A robot's column turns on its base, and the motor and signal cables rise through a fixed tube on the turning axis, 92 mm in bore, from 231 to 436 mm above the floor. This part hangs from the column through that tube and holds the cables' lower end, so that they wind up as a coil and are not twisted. It is held by two M6 screws, 15 mm either side of the axis and 475 mm up, against a vertical seat 34 mm from the axis. It carries two cable clamps, each on two M6 screws 30 mm apart. One is on its inner face 198 mm up, 4 mm off the middle and tilted 15°. The other hangs under it 103 mm up and 117 mm beyond the axis, with its screw line 15° off the radial direction. At 75 mm up the coil drags with up to 50 N. We need 400 a year, in dust.

The part has to hang down a tube beside the cables and then reach across under it, so I make it one L-shaped strip, laser-cut and bent once from 6 mm S355 and powder coated. In the tube it is 44 mm wide. Its far corners then lie 40.5 mm from the axis, 5.5 clear of the wall, and the rest of the bore stays free for cables.

A drag of 50 N acts 400 mm below the top screws, which makes 20 Nm. Across the flat of a 44 x 6 section that is 76 MPa, so strength is ample.

At the tilted clamp one screw hole reaches 21.8 mm out from the middle line and would all but break the edge. The strip swells there to about 59 mm, just below the tube's mouth. The top widens to 50 mm round its two screws. The foot is 163 mm long, which leaves 28 mm beyond the lower clamp's centre.

The part in build123d (millimetres):

```python
"""Cable carrier. Y is the height above the floor, and X runs across the strip. Its inner face is z = 0, the turning axis lies at x = 0, z = -28, and the foot reaches toward -Z."""

import math
from typing import NamedTuple
from build123d import *

def polar(radius, angle, centre=(0, 0)):
    return centre[0] + radius * math.cos(math.radians(angle)), centre[1] + radius * math.sin(math.radians(angle))


def ring(radius, count, first=0, centre=(0, 0)):
    return tuple(polar(radius, first + 360 * k / count, centre) for k in range(count))


def grid(across, along):
    return tuple((a, b) for a in across for b in along)


class Flange(NamedTuple):
    """A leg of a sheet, bent up by angle from the edge whose middle is at. holes: (across, out, d)."""
    at: tuple
    heading: float
    wide: float
    angle: float
    length: float
    holes: tuple = ()
    then: tuple = ()


class Sheet(NamedTuple):
    """A folded piece whose flat face lies on z = 0. bend: the inner radius of its bends, in thicknesses."""
    thick: float
    rim: tuple
    holes: tuple = ()
    flanges: tuple = ()
    windows: tuple = ()
    bend: float = 1


def sized(points, *size):
    return tuple((*p, *size) for p in points)


def oblong(x0, x1, y0, y1, corner=0):
    return (x0, y0, corner), (x1, y0, corner), (x1, y1, corner), (x0, y1, corner)


CLAMP_SCREWS = (-15, 15)
RISER_Z, CARRIER_THICK = 475, 6
CARRIER_KNEE, CARRIER_REACH, CARRIER_SKEW = 119, 135, -15
MOUTH_CLAMP, MOUTH_LEAN = (-4, 198), -15
CARRIER_EDGE = (22, CARRIER_KNEE), (30, 205, 20), (22, 228, 20), (22, RISER_Z - 30, 20), (25, RISER_Z - 16, 20), (25, RISER_Z + 16, 4)
CABLE_CARRIER = Sheet(CARRIER_THICK, (*CARRIER_EDGE, *((-x, *p) for x, *p in CARRIER_EDGE[::-1])), sized(grid(CLAMP_SCREWS, [RISER_Z]) + ring(CLAMP_SCREWS[1], 2, MOUTH_LEAN, MOUTH_CLAMP), 6.6),
                      (Flange((0, CARRIER_KNEE), -90, 44, -90, CARRIER_REACH + 28, sized(ring(CLAMP_SCREWS[1], 2, 90 + CARRIER_SKEW, (0, CARRIER_REACH)), 6.6)),), bend=1.6)
ADD, CUT = Mode.ADD, Mode.SUBTRACT


def outline(points):
    """A face through corners (x, y), each with an optional radius, or a chamfer if that is negative."""
    corners = []
    for before, here, after in zip([points[-1], *points], points, [*points[1:], points[0]]):
        p, size = Vector(here[:2]), here[2] if len(here) > 2 else 0
        u, v = (Vector(before[:2]) - p).normalized(), (Vector(after[:2]) - p).normalized()
        half = math.acos(max(-1, min(1, u.dot(v)))) / 2
        reach = size / math.tan(half) if size > 0 else -size
        crown = p + (u + v).normalized() * (size / math.sin(half) - size) if size > 0 else None
        corners.append((p + u * reach, crown, p + v * reach))
    edges = []
    for (a, crown, b), following in zip(corners, corners[1:] + corners[:1]):
        if (b - a).length > 1e-6:
            edges.append(Edge.make_line(a, b) if crown is None else Edge.make_three_point_arc(a, crown, b))
        if (following[0] - b).length > 1e-6:
            edges.append(Edge.make_line(b, following[0]))
    face = Face(Wire(edges))
    return face if face.normal_at().Z > 0 else Face(Wire([e.reversed() for e in edges[::-1]]))


def prism(points, high, at=Plane.XY, mode=ADD):
    extrude(at * outline(points), high, dir=at.z_dir, mode=mode)


def turned(points, at=Plane.XY, mode=ADD):
    """Revolves a profile of (radius, z) about the plane's normal."""
    revolve(at * (Plane.XZ * outline(points)), Axis(at.origin, at.z_dir), mode=mode)


def disc(radius, z0, z1, at=Plane.XY, mode=ADD, bore=0):
    turned(oblong(bore, radius, z0, z1), at, mode)


def legs(sheet, flanges=None, on=Location()):
    """Each flange of a sheet with the place where its bend starts, the height of the bend's axis, and the place of its flat leg."""
    for f in sheet.flanges if flanges is None else flanges:
        start, axis = on * Pos(*f.at) * Rot(0, 0, f.heading - 90), (1 + sheet.bend if f.angle > 0 else -sheet.bend) * sheet.thick
        leg = start * Pos(0, 0, axis) * Rot(f.angle, 0, 0) * Pos(0, 0, -axis)
        yield f, start, axis, leg
        yield from legs(sheet, f.then, leg)


sheet = CABLE_CARRIER

with BuildPart() as piece:
    prism(sheet.rim, sheet.thick)
    for f, start, axis, leg in legs(sheet):
        edge = start * (Plane.XZ * outline(oblong(-f.wide / 2, f.wide / 2, 0, sheet.thick)))
        revolve(edge, Axis((0, 0, axis), (math.copysign(1, f.angle), 0, 0)).located(start), abs(f.angle))
        prism(oblong(-f.wide / 2, f.wide / 2, 0, f.length), sheet.thick, Plane(leg))
    for at, holes in [(Location(), sheet.holes), *((leg, f.holes) for f, _, _, leg in legs(sheet))]:
        for x, y, d in holes:
            disc(d / 2, 0, sheet.thick, Plane(at * Pos(x, y)), CUT)
    for window in sheet.windows:
        prism(window, sheet.thick, mode=CUT)

result = piece.part
```
